Behind a robot's cast forearm lie its wires and a plug pair; this cover hides them. Datum: z along the forearm's roll axis, y outward through the cover, x across.

- The casting's outline is 136 mm wide at z = 0 and 124 mm at z = 295, where it ends in a half circle.
- The cover meets its edge at y = 107, round a 20 mm bend, then along z = 20 under the foot to the heel at y = 70. These edges rise 1° towards the middle.
- Foam tape, 1.5 mm thick, fills the seam and is squeezed to 1 mm.
- A flat on the casting at y = 131.5 has M3 threads at x = ±42, z = 60, 150 and 235.
- The underside is flush with the foot at z = 2; the elbow turns just below.
- Knocks and wiping in a dry workshop. 200 a year.

Large, thin and wanted 200 times a year: that is a vacuum forming in ABS, trimmed by a router.

The wall is 2.5 mm. Its inside lies on the casting's flat at y = 131.5, so the outside stands at y = 134 and six screws clamp solid plastic instead of bending a free skin. Their holes are 3.4 mm.

The tool is drawn off along y. The sides therefore lean 1.2° and match the casting's own outline at y = 107, so no step shows along that seam. Under the foot they stand proud of the casting, by up to 0.8 mm at the heel. The underside leans 1.2° as well, from z = 2 at the heel, and thus moves away from the elbow. The back turns into the underside through a 22 mm bend, and the long edges have 6 mm rounds, which keep the sheet from thinning at the corners.

The rim is trimmed 1 mm short of the casting all the way round, heel included, to leave the seam for the foam.

CAD program (FreeCAD, mm):

```python
"""Forearm outer cover."""

import FreeCAD as App
import Part
from FreeCAD import Vector
import math

FOREARM = 295
CAST_PLAY = 1
CLEAR = {3: 3.4}
FORE_FOOT, FORE_TIP, FORE_SOLE, FORE_HEEL, FORE_DRAFT = 136, 124, 2, 70, 1
INNER_SEAM, OUTER_SEAM, OUTER_SKIN = (92, 32, 26), (107, 20, 20), (134, FORE_SOLE, 22)
SHELL_WALL, SHELL_OUTER_DRAFT, SHELL_OUTER_ROUND = 2.5, 1.2, 6
BOX_BACK = OUTER_SKIN[0] - SHELL_WALL
OUTER_SCREWS = [(z, side * 42) for z in (60, 150, 235) for side in (1, -1)]

CROWN = FORE_FOOT / 2 * math.tan(math.radians(FORE_DRAFT))  # the casting's draft lifts its faces by this much at the parting


def forearm_outline(inset=0, taper=0):
    """All that lies within the forearm's tapered sides and round tip, from behind the heel to beyond the skin."""
    profiles = []
    for y in (FORE_HEEL - 10, OUTER_SKIN[0] + 2):
        inward = inset + y * math.tan(math.radians(taper))
        foot, tip = FORE_FOOT / 2 - inward, FORE_TIP / 2 - inward
        lean = math.asin((foot - tip) / FOREARM)
        low = foot / math.cos(lean)
        high = (tip * math.cos(lean), FOREARM + tip * math.sin(lean))
        a, b = Vector(-high[0], y, high[1]), Vector(-low, y, 0)
        c, d = Vector(low, y, 0), Vector(high[0], y, high[1])
        profiles.append(Part.Wire([
            Part.LineSegment(a, b).toShape(),
            Part.LineSegment(b, c).toShape(),
            Part.LineSegment(c, d).toShape(),
            Part.Arc(d, Vector(0, y, FOREARM + tip), a).toShape(),
        ]))
    return Part.makeLoft(profiles, True, True)


def within(layer, grow=0, crown=0, draft=0):
    """All that lies below a layer's y and above its z, with a bend between the two; a layer is (y, z, radius of the bend). The layer is moved outward by grow, and at the parting by crown more; draft tips its foot about the heel."""
    (y, z, radius), far, lean = layer, 2 * FOREARM, math.radians(draft)
    slope = math.tan(lean)
    reach = FORE_FOOT - 10
    profiles = []
    for x in ((-reach, 0, reach) if crown else (-reach,)):
        more = grow + crown * (1 - 2 * abs(x) / FORE_FOOT)
        back, bend = y + more, radius + more
        corner = Vector(x, back, z - more + (back - FORE_HEEL) * slope)
        run = bend * math.tan(math.pi / 4 - lean / 2)  # from the corner to the ends of its bend
        start = corner - Vector(0, math.cos(lean), math.sin(lean)) * run
        end = corner + Vector(0, 0, run)
        centre = end - Vector(0, bend, 0)
        middle = centre + (corner - centre).normalize() * bend
        foot = Vector(x, -far, z - more + (-far - FORE_HEEL) * slope)
        top, far_top = Vector(x, back, far), Vector(x, -far, far)
        profiles.append(Part.Wire([
            Part.LineSegment(foot, start).toShape(),
            Part.Arc(start, middle, end).toShape(),
            Part.LineSegment(end, top).toShape(),
            Part.LineSegment(top, far_top).toShape(),
            Part.LineSegment(far_top, foot).toShape(),
        ]))
    if crown:
        return Part.makeLoft(profiles, True, True)
    return Part.Face(profiles[0]).extrude(Vector(2 * reach, 0, 0))


def heel_block(heel, sole):
    block = Part.makePolygon([
        Vector(FORE_FOOT, -FORE_FOOT, sole),
        Vector(FORE_FOOT, heel - CROWN, sole),
        Vector(0, heel + CROWN, sole),
        Vector(-FORE_FOOT, heel - CROWN, sole),
        Vector(-FORE_FOOT, -FORE_FOOT, sole),
        Vector(FORE_FOOT, -FORE_FOOT, sole),
    ])
    return Part.Face(block).extrude(Vector(0, 0, INNER_SEAM[1] - sole))


def cover_body(wall=0):
    """The cover's solid form, or with wall its hollow: one side of a layer, within the outline, rounded along their common edge."""
    draft = SHELL_OUTER_DRAFT
    side = within(OUTER_SKIN, -wall, draft=draft)
    # its sides have the forming tool's draft
    outline = forearm_outline(wall - OUTER_SEAM[0] * math.tan(math.radians(draft)), draft)
    body = outline.common(side).Solids[0]
    skin = side.Shells[0]

    def on_skin(edge):
        first, last = edge.ParameterRange
        points = [edge.valueAt(first + t * (last - first)) for t in (0.1, 0.5, 0.9)]
        return all(skin.distToShape(Part.Vertex(p))[0] < 1e-3 for p in points)

    # the edges across the cover, along X, stay as they are
    edges = [e for e in body.Edges if max(e.BoundBox.YLength, e.BoundBox.ZLength) > 1 and on_skin(e)]
    return body.makeFillet(SHELL_OUTER_ROUND - wall, edges)


def cover_shell():
    return cover_body().cut(cover_body(SHELL_WALL))


cover = cover_shell()

# All that lies on the casting's side of the cover's seam, and a gap beyond it
cover = cover.cut(within(OUTER_SEAM, CAST_PLAY, CROWN))
cover = cover.cut(heel_block(FORE_HEEL + CAST_PLAY, -FORE_HEEL))

for z, x in OUTER_SCREWS:
    cover = cover.cut(Part.makeCylinder(CLEAR[3] / 2, SHELL_WALL + 2, Vector(x, BOX_BACK - 1, z), Vector(0, 1, 0)))

result = cover.removeSplitter()
Part.show(result)
```
